Under the turning spindle of a robot's camera head, a small slip ring must be held still on the spindle's axis. The ring has a 44 mm flange with three 3.4 mm holes on a 35 mm circle, is fitted from below, and sends a 7.8 mm rotor, with a soft 12.2 mm sleeve already on it, up into the spindle, whose 25 mm end face stops 2 mm above this part. Two M4 standoffs hang 44 mm either side of the axis and end level with the part's upper face. The ring weighs 30 g, so even a 3 g shock adds only 1 N to its slight drag; the place is dry, and 100 parts a year are needed.

The loads are tiny and all faces lie in one plane, so a flat plate is enough: 2 mm 5052-H32, laser cut and tumbled, with no bend.

It is a 16 mm wide bar between the two standoffs, with 4.5 mm holes 88 mm apart, and swells to a 50 mm disc that backs the ring's whole flange. A 16 mm hole in the middle lets the rotor's 12.2 mm sleeve through from below with 1.9 mm all round, and leaves the 7.8 mm rotor room to float.

Screws for the ring can only come from below, and 2 mm of aluminium is too thin for a good M3 thread. So three 4.2 mm holes on the 35 mm circle take clinch nuts on the upper side. The nuts' bodies are 6.3 mm across and end 14.3 mm from the axis, outside the spindle's 12.5 mm radius, so they don't touch it although it turns only 2 mm above the plate.

The model, in build123d:

```python
"""Slip ring bracket, about the spindle's axis. z runs up from the ground under the robot, so the upper face lies at z = 650."""

from functools import cache
from build123d import *

CLEAR = {1.6: 1.8, 2: 2.4, 2.5: 2.9, 3: 3.4, 4: 4.5, 5: 5.5, 6: 6.6, 8: 9}  # clearance holes
CLINCH = {3: (4.2, 6.3, 1.5), 4: (5.4, 7.9, 2)}  # self-clinching nuts: hole, body, height
SKIN = 2
SLIP_Z = 650
SLIP_POST = 44


@cache
def make_slip_ring_bracket():
    with BuildPart() as bracket:
        with BuildSketch(Plane.XY.offset(SLIP_Z - SKIN)):
            SlotCenterToCenter(2 * SLIP_POST, 16)
            Circle(25)
            Circle(8, mode=Mode.SUBTRACT)
            with PolarLocations(17.5, 3):
                Circle(CLINCH[3][0] / 2, mode=Mode.SUBTRACT)
            with PolarLocations(SLIP_POST, 2):
                Circle(CLEAR[4] / 2, mode=Mode.SUBTRACT)
        extrude(amount=SKIN)
    return bracket.part


result = make_slip_ring_bracket()
```
